- Outer cover of a robotic mower; it feels bumps and serves for lifting. Datum: ground under the rear axle; x forward, y left, z up.
- Stands on four rubber buffers, tops at z 189, at (320, ±136) and (−42, ±151), with M6 studs 10 mm long.
- May rise 6 mm with its buffers. May move 10 mm back, 5 forward, 4 sideways, then must stop on the chassis flange: top z 156.5, edges at x 427 (at y ±50) and −127, y ±148 at x 320, y ±140 at x −85.
- A fixed console, 215 mm wide, x −109 to 403, passes through its top.
- Tyres: 200 mm, y ±180 to ±215.
- Charging frames, 60 x 27 mm, at (463.5, ±115, 88), turned 13° outward, snap through 57 x 18 windows. The 2.2 mm core that feeds each is clipped to the shell at (458, ±72, 122).
- Magnets 15 x 8, undersides at (440, 0, 160) and (−127.5, 0, 160).
- Lifting load 140 N.
- Room 700 x 510 x 320 mm. Sun, rain.
- 20,000 a year; no hot runners.

One large skin must take sun, knocks and the mower's weight, so it is injection-moulded in ASA with a 3.5 mm wall, which also helps a cold-runner mould to fill.

It measures 626 x 456 mm. The lower edge is 36 mm above the ground at the bumper, 40 mm at the sills and 138 mm at the tail. The opening is up to 292 mm wide, so the console stays clear in every movement; a 12 mm lip turned down round it, 6 mm at the tail, stiffens the edge. The wheel arches stand over 5 mm outside the tyres and can pass across them when the shell is pushed back.

Four legs, 12 mm across at the foot, reach down to the buffers and take threaded inserts. Ribs reach down to z 144, beside the flange, with gaps of 10, 5 and 4 mm. Crossed ribs hold the magnets. The ribs are 1.2 to 1.5 mm thick at their free edges; draft thickens the tall ones to about 3 mm at the skin, so the first mouldings must be checked for sink marks.

CAD program (CadQuery, mm):

```python
"""Shell. In the comments, cover and tub are the upper and lower halves of the chassis, which meet at its flange; a bezel is a charging frame."""

import math
import cadquery as cq


def polar(r, degrees, centre=(0, 0)):
    return centre[0] + r * math.cos(math.radians(degrees)), centre[1] + r * math.sin(math.radians(degrees))


WALL = 3.5
BLEND = WALL / 2
THIN_BLEND = 1.2
WHEEL_R = 100
AXLE_Z = WHEEL_R
DOME = [(-150, 238), (-120, 254), (-85, 264), (-20, 269), (80, 267), (150, 266), (200, 260), (240, 253), (305, 236), (358, 219), (390, 208), (422, 192), (452, 174), (490, 146)]  # centre line
DOME_FALL = 0.0012  # the dome falls away to each side by this x y squared
SHOULDER = [(-146, 0, 150), (-143, 75, 150), (-136, 140, 152), (-125, 180, 154), (-100, 198, 157), (-45, 201, 160), (10, 201, 160), (70, 201, 161), (120, 201, 161), (175, 201, 161), (258, 200, 161), (335, 199, 163), (392, 188, 152), (430, 164, 133), (454, 130, 119), (469, 70, 115), (475, 0, 114)]
CREASE = [(-122, 0, 252), (-112, 58, 250), (-97, 112, 245), (-91, 160, 232), (-78, 188, 221), (-40, 195, 222), (8, 194, 223), (60, 190, 223), (105, 175, 231), (165, 170, 231), (248, 158, 221), (315, 144, 208), (372, 133, 194), (409, 125, 180), (431, 107, 174), (447, 58, 172), (452, 0, 173)]
SKIRT_Z, SILL_Z, TAIL_Z = 36, 40, 138  # lower edges of bumper, sill and tail
BUMPER = [  # foot, lower crease, upper crease, shelf
    [(170, 0, 20), (190, 190, 20), (250, 226, 20), (310, 228, 20), (360, 228, 20), (400, 224, 20), (431, 209, 20), (451, 176, 20), (463, 130, 20), (475, 70, 20), (480, 0, 20)],
    [(173, 0, 118), (193, 188, 118), (250, 224, 114), (310, 226, 105), (360, 226, 98), (399, 222, 93), (429, 207, 90), (449, 175, 86), (461, 130, 86), (473, 70, 86), (478, 0, 86)],
    [(195, 0, 158), (213, 160, 158), (255, 189, 152), (310, 189, 141), (358, 190, 131), (396, 193, 125), (425, 192, 122), (445, 170, 120), (458, 128, 118), (471, 69, 116), (476, 0, 115)],
    [(235, 0, 162), (242, 125, 162), (268, 150, 155), (310, 152, 143), (350, 150, 133), (378, 150, 125), (394, 148, 122), (408, 138, 121), (422, 113, 121), (435, 62, 121), (440, 0, 121)]]
BUMPER_REAR = 250
NOTCH = [(-200, 260, 0), (243, 260, 0), (278, 188, 3), (345, 183, 300), (400, 168, 140), (441, 139, 40), (500, 85, 0)]  # what the notches over the bumper leave, in plan at NOTCH_Z
NOTCH_Z = 105
FIN = [(226, 180, 0), (254, 224, 2), (290, 224, 0), (290, 180, 0)]
FIN_TOP = [(150, 60, 0), (240, 60, 0), (240, 142, 0), (150, 183, 0)]  # across: y, z
SILL = {90: [(226, 20, 0), (224.5, 103, 1.5), (190, 110, 0)], 262: [(226, 20, 0), (224.5, 95, 1.5), (190, 124, 0)]}  # sections at two x
ARCH = [(0, 150, 0), (141, 150, 0), (135, 215, 6), (119, 223, 50), (98, 225, 0), (0, 225, 0)]  # radius, y
ARCH_R, ARCH_LEAN = 104, 3.2  # below the axle its front edge leans forward, where the mould's halves shut on each other
WELL_Y, WELL_X = 169, (-130, 45)  # the wall inside a wheel arch
OPENING = [(-117, 0, 300), (-114, 89, 10), (-88, 108, 12), (24, 112, 6), (74, 146, 10), (190, 146, 500), (300, 124, 500), (370, 97, 300), (422, 74, 6), (430, 0, 300)]
LIP, BEVEL = 12, 4  # turned down round the opening
PLATE_AT, PLATE_TURN = (463.5, 115, 88), 13  # centre of a charging plate's seat, and its angle in plan
PLATE_W = 54
PLATE_H = 21
BEZEL_RIM = 3
STUMP = 0.4  # more room at each end of a bezel's seat, for the stump of the bezel's gate
WINDOW_W, WINDOW_H = 57, 18  # in the shell, behind a bezel
POSTS = [(320, 136), (-42, 151)]  # the shell stands on four rubber columns, each on a post that can rise in the cover
COLUMN_L = 30
COLUMN_M = 6
COLUMN_STUD = 10
POST_COLLAR = 2.5
POST_PAD = 12
BUMP = 10
NUDGE = 5
SWAY = 4
STOP_Z, NOSE_STOP_Y, TAIL_STOP_Y, FLANK_STOP_X = 144, 50, 40, -85  # ribs of the shell, which meet the cover's flange
CORE_CLIP, CORE_D = (458, 72, 122), 2.2  # a slit rib holds each core of the charging lead
GUSSETS = [(x, 203) for x in (150, 185, 220, 280, 310)]  # x and inner edge of the ribs behind sill and bumper
SHELL_MAGNETS, MAGNET_Z, MAGNET_D, MAGNET_T = [(440, 0), (-127.5, 0)], 160, 15, 8  # in nose and tail
HOOD = [(-112, 125, 25), (40, 125, 25), (70, 148, 25), (215, 148, 40), (290, 108, 60), (352, 90, 60), (412, 70, 25)]  # the cover at its foot
RIM_Z, RIM_W = 153, 15  # where cover and tub meet
FLANGE_TOP = RIM_Z + WALL
LEG_Z = FLANGE_TOP + POST_COLLAR + COLUMN_L
PRESS = 0.08  # the hole for a leg's threaded insert is this much narrower than the insert's body; the knurl stands further out, and is melted in

XZ = cq.Location(cq.Plane.named("XZ"))
YZ = cq.Location(cq.Plane.named("YZ"))


def lean(degrees):
    return math.tan(math.radians(degrees))


def whole(half):
    """A closed outline from its left half."""
    return [*half, *((p[0], -p[1], *p[2:]) for p in reversed(half) if p[1])]


def box(x0, x1, y0, y1, r=0):
    return [(x0, y0, r), (x1, y0, r), (x1, y1, r), (x0, y1, r)]


def several(*shapes):
    """Separate solids on one workplane."""
    return cq.Workplane().newObject(shapes)


def outline(corners, grow=0, z=0):
    """The wire through corners (x, y, radius) at height z, grown outward by grow."""
    points = [cq.Vector(c[0], c[1], z) for c in corners]
    way = math.copysign(1, sum(a.cross(b).z for a, b in zip(points, points[1:] + points[:1])))
    bends = []
    for k, corner in enumerate(corners):
        u, v = (points[k] - points[k - 1]).normalized(), (points[(k + 1) % len(points)] - points[k]).normalized()
        turn = math.atan2(u.cross(v).z, u.dot(v))
        tip = points[k] + cq.Vector(u.y + v.y, -u.x - v.x, 0) * (way * grow / (1 + u.dot(v)))
        r = max(corner[2] + grow * way * math.copysign(1, turn), 0.4) if corner[2:] and corner[2] else 0
        run = r * abs(math.tan(turn / 2))
        bends.append((tip - u * run, tip + (v - u).normalized() * (r / math.cos(turn / 2) - r), tip + v * run) if r else (tip,))
    edges = []
    for bend, following in zip(bends, bends[1:] + bends[:1]):
        edges += [cq.Edge.makeThreePointArc(*bend)] if len(bend) == 3 else []
        edges.append(cq.Edge.makeLine(bend[-1], following[0]))
    return cq.Wire.assembleEdges(edges)


def prism(corners, z0, z1, grow=0, draft=0):
    """An outline extruded from z0 to z1; with draft it narrows toward z1."""
    if not draft:
        return cq.Solid.extrudeLinear(outline(corners, grow, z0), [], cq.Vector(0, 0, z1 - z0))
    return cq.Solid.makeLoft([outline(corners, grow, z0), outline(corners, grow - lean(draft) * abs(z1 - z0), z1)], True)


def across(corners, grow=0, y0=-300, y1=300):
    """A side view (x, z, radius), extruded along y."""
    return prism(corners, -y1, -y0, grow).moved(XZ)


def peg(d, z0, z1, draft, at=(0, 0)):
    """A round boss or pin, d across at its tip z1 and wider toward z0 by its draft."""
    length = abs(z1 - z0)
    return cq.Solid.makeCone(d / 2 + lean(draft) * length, d / 2, length, cq.Vector(at[0], at[1], z0), cq.Vector(0, 0, math.copysign(1, z1 - z0)))


def rib(a, b, z0, z1, t=1.8):
    """A rib from a to b in plan, t thick at its free edge z1."""
    a, b = cq.Vector(*a), cq.Vector(*b)
    n = (b - a).normalized().cross(cq.Vector(0, 0, t / 2))
    return prism([(p + n * s).toTuple()[:2] for p, s in ((a, 1), (b, 1), (b, -1), (a, -1))], z1, z0, draft=-0.6)


def cored(d, mouth, floor, at=(0, 0)):
    """A blind hole with draft, d across where a screw grips."""
    depth = abs(floor - mouth)
    return peg(d - 2 * lean(0.6) * (depth - min(depth / 2, 6)), mouth, floor, 0.6, at)


def near(body, point):
    """The edge of the body that lies nearest to a point."""
    p = cq.Vector(*point)
    return body.newObject([min(body.edges().vals(), key=lambda e: min((e.positionAt(k / 8) - p).Length for k in range(1, 8)))])


def chords(points):
    """How far along a chain of points each of them lies."""
    steps = [0.0]
    for a, b in zip(points, points[1:]):
        steps.append(steps[-1] + (b - a).Length)
    return steps


def lofted(rings, wall):
    """The left half of a body that spans rings (x, y, z) from tail to nose, sunk by wall. Its first ring is lowered to z = 10, and it runs on plumb above the last."""
    rings = [[cq.Vector(*p) for p in ring] for ring in rings]
    steps = chords(rings[1])

    def curve(ring):
        ends = [cq.Vector(0, ring[1].y / steps[1], 0), cq.Vector(0, -ring[-2].y / (steps[-1] - steps[-2]), 0)]
        return cq.Edge.makeSpline(ring, tangents=ends, parameters=steps, scale=False)

    sunk = []
    for i, ring in enumerate(rings):
        line, points = curve(ring), []
        for k, p in enumerate(ring):
            spans = [rings[j + 1][k] - rings[j][k] for j in (i - 1, i) if 0 <= j < len(rings) - 1]
            tangent = line.tangentAt(steps[k], mode="parameter")
            a, b = (span.cross(tangent).normalized() for span in (spans[0], spans[-1]))
            points.append(p - (a + b) * (wall / (1 + a.dot(b))))
        sunk.append(points)
    sunk = [[cq.Vector(p.x, p.y, 10) for p in sunk[0]], *sunk[1:], [cq.Vector(p.x, p.y, sunk[-1][0].z + 60) for p in sunk[-1]]]
    return cq.Solid.makeLoft([cq.Wire.assembleEdges([curve(ring), cq.Edge.makeLine(ring[-1], ring[0])]) for ring in sunk], True)


def dome(wall=0, drop=0):
    """All that lies under the shell's top."""
    points = [cq.Vector(x, 0, z - drop) for x, z in DOME]
    steps = chords(points)
    line = cq.Edge.makeSpline(points, parameters=steps)
    top = [p + line.tangentAt(s, mode="parameter").cross(cq.Vector(0, -wall * 1.05, 0)) for p, s in zip(points, steps)]
    foot = [top[-1], cq.Vector(top[-1].x, 0, 0), cq.Vector(top[0].x, 0, 0), top[0]]
    side = cq.Wire.assembleEdges([cq.Edge.makeSpline(top), *(cq.Edge.makeLine(a, b) for a, b in zip(foot, foot[1:]))])
    return cq.Solid.makeLoft([side.moved(cq.Location(cq.Vector(0, y, -DOME_FALL * y * y))) for y in (-20, 110, 240)])


def ceiling():
    """All that lies under the inside of the shell's top, less the lip that hangs round the opening."""
    tail = dome(0, LIP / 2).intersect(across(box(-200, OPENING[1][0] + 10, 0, 300)))
    lip = (
        cq.Workplane(obj=prism(whole(OPENING), 150, 300, WALL - 1.9, -1))
        .cut(dome(0, LIP))
        .cut(tail)  # shallower where it meets the tail's wall
    )
    column, below = prism(whole(OPENING), 150, 300, 5), dome(0, 5)

    def at_root(edge):
        """Whether an edge runs where the lip leaves the ceiling."""
        middle = edge.positionAt(0.5)
        return middle.y > 0 and abs(edge.tangentAt(0.5).z) < 0.8 and column.isInside(middle) and not below.isInside(middle)

    return cq.Workplane(obj=dome(WALL)).cut(lip).edges().filter(at_root).fillet(THIN_BLEND)


def shell_body(wall=0):
    """The left half of the shell as a solid, sunk by wall."""
    nose = (1.5, 1.005) if wall else (-30, 0.9)  # in front the flank ends inside the bumper
    foot = [(x + nose[0], y * nose[1], 20) if x > NOTCH[2][0] else (x - 4 * (x < 0), y * 1.02, 20) for x, y, _ in SHOULDER]
    crest = [tuple(c + 0.2 * (c - s) for s, c in zip(*pair)) for pair in zip(SHOULDER, CREASE)]

    bumper = cq.Workplane(obj=lofted(BUMPER, wall))
    bumper = near(bumper, BUMPER[2][5]).fillet(BLEND if wall else 2.5)
    bumper = near(bumper, BUMPER[1][5]).fillet(6 - wall)
    bumper = bumper.intersect(across([(BUMPER_REAR - 4, 0), (600, 0), (600, 170), (BUMPER_REAR + 12, 170), (BUMPER_REAR + 6, 110)], -wall))

    body = cq.Workplane(obj=lofted([foot, SHOULDER, crest], wall))
    body = near(body, SHOULDER[9]).fillet(10 - wall)
    body = body.intersect(ceiling() if wall == WALL else dome(wall))
    if not wall:
        body = near(body, CREASE[9]).fillet(8)

    fin = cq.Workplane(obj=prism(FIN, 90, 180, -wall, 1.5)).intersect(prism(FIN_TOP, 200, 300, -wall).moved(YZ))
    sill = cq.Solid.makeLoft([outline([(170, 0), (s[0][0] + 0.4, 0), *s[1:], (170, s[-1][1])], -wall, x).moved(YZ) for x, s in SILL.items()], True)
    section = outline([(r or 40, *rest) for r, *rest in ARCH], -wall).moved(cq.Location(cq.Vector(0, 0, AXLE_Z), cq.Vector(0, 1, 0), 8))
    arch = cq.Solid.revolve(section, [], 180, cq.Vector(0, 0, AXLE_Z), cq.Vector(0, -1, AXLE_Z))
    return (
        body.union(fin)
        .intersect(prism(whole(NOTCH), NOTCH_Z - 100, 300, 100 * lean(3) - wall, 3))
        .union(bumper)
        .union(sill)
        .union(arch)
    )


def underside():
    """All that lies under the shell's lower edge, the left wheel's opening included."""
    step, knee = BUMPER_REAR - 8, AXLE_Z + 6
    edge = [(-400, TAIL_Z), (60, TAIL_Z), (ARCH_R, knee), (ARCH_R + (knee - SILL_Z) * lean(ARCH_LEAN), SILL_Z), (step, SILL_Z), (step + 1, SKIRT_Z), (700, SKIRT_Z), (700, -90), (-400, -90)]
    wheel = cq.Solid.makeCylinder(ARCH_R, 400 - (WELL_Y + 3), cq.Vector(0, WELL_Y + 3, AXLE_Z), cq.Vector(0, 1, 0))
    return across(edge, 0, -400, 400).fuse(wheel)


def opening(grow=0):
    return prism(whole(OPENING), 300, 150, grow + 1.5, 1.5)


PLATE_FACE = box(-PLATE_W / 2, PLATE_W / 2, -PLATE_H / 2, PLATE_H / 2, 2)


def plate_seat():
    """The flat for the left bezel, and the window behind it, which draws out along x."""
    place = cq.Location(cq.Vector(*PLATE_AT), cq.Vector(0, 0, 1), PLATE_TURN) * YZ  # x across, y up, z out of the nose
    window = outline(box(-WINDOW_W / 2, WINDOW_W / 2, -WINDOW_H / 2, WINDOW_H / 2, 1), z=0.1).moved(place)
    seat = [(x + math.copysign(STUMP, x), y, r) for x, y, r in PLATE_FACE]
    return [prism(seat, 0, 6, BEZEL_RIM + 0.2).moved(place), cq.Solid.extrudeLinear(window, [], cq.Vector(-9, 0, 0))]


def stop_rib(edge, way, gap, length):
    """A rib of the shell that stands a gap away from an edge of the cover's flange, and runs on to the skin."""
    start = gap + (FLANGE_TOP - STOP_Z) * lean(0.6)
    return rib(polar(start, way, edge), polar(start + length, way, edge), 260, STOP_Z, 1.5)


(front_x, front_y), (clip_x, clip_y, clip_z), margin = POSTS[0], CORE_CLIP, opening(0.5)

# legs, stops, wheel well, gussets, crossed ribs for the magnets, and the clip for a core
legs = several(*(s for x, y in POSTS for s in (
    peg(12, 260, LEG_Z, 0.5, (x, y)),
    rib((x, y - 11), (x, y + 18), 260, LEG_Z, 1.3),
    rib((x - 13, y), (x + 13, y), 260, LEG_Z, 1.3)))).combine()
bores = several(*(s for at in POSTS for s in (cored(COLUMN_M + 1 - PRESS, LEG_Z - 1, LEG_Z + COLUMN_STUD + 1, at), peg(5, LEG_Z, 262, 0.5, at))))
stops = several(
    stop_rib((HOOD[-1][0] + RIM_W, NOSE_STOP_Y), 0, BUMP, 35),
    stop_rib((HOOD[0][0] - RIM_W, TAIL_STOP_Y), 180, NUDGE, 20),
    stop_rib((front_x, front_y + POST_PAD), 90, SWAY, 40),
    stop_rib((FLANK_STOP_X, HOOD[0][1] + RIM_W), 90, SWAY, WELL_Y - HOOD[0][1] - RIM_W - SWAY))
crosses = several(*(rib(*(polar(s * (MAGNET_D / 2 + 3), way, at) for s in (1, -1)), 260, MAGNET_Z, 1.5) for at in SHELL_MAGNETS for way in (45, 135)))
walls = several(
    rib((WELL_X[0], WELL_Y), (WELL_X[1], WELL_Y), 260, TAIL_Z + 1, 1.4),
    *(rib((at, y), (at, 235), 140, 55, 1.2) for at, y in GUSSETS))
slit = prism(box(clip_x - CORE_D / 2, clip_x + CORE_D / 2, clip_y - 3, clip_y + 3), clip_z - 9, clip_z + CORE_D, draft=0.6)
clip = cq.Workplane(obj=rib((clip_x - 5, clip_y), (480, clip_y), 190, clip_z - 8, 1.4)).cut(slit)
fittings = legs.cut(bores).union(stops).union(crosses).union(walls).union(clip)

room = shell_body(WALL).cut(fittings)


def on_rim(edge):
    """Whether an edge runs round the top of the opening."""
    middle = edge.positionAt(0.5)
    return middle.y > 1 and middle.z > 175 and abs(edge.tangentAt(0.5).z) < 0.8 and margin.isInside(middle)


shell = (
    shell_body()
    .cut(opening())
    .edges().filter(on_rim).chamfer(BEVEL)
    .cut(several(room.val(), underside()))
    .cut(several(*plate_seat(), *(peg(MAGNET_D + 0.1, MAGNET_Z - 1, MAGNET_Z + MAGNET_T, 0.6, at) for at in SHELL_MAGNETS)))
)

result = shell.union(shell.mirror("XZ"))
```
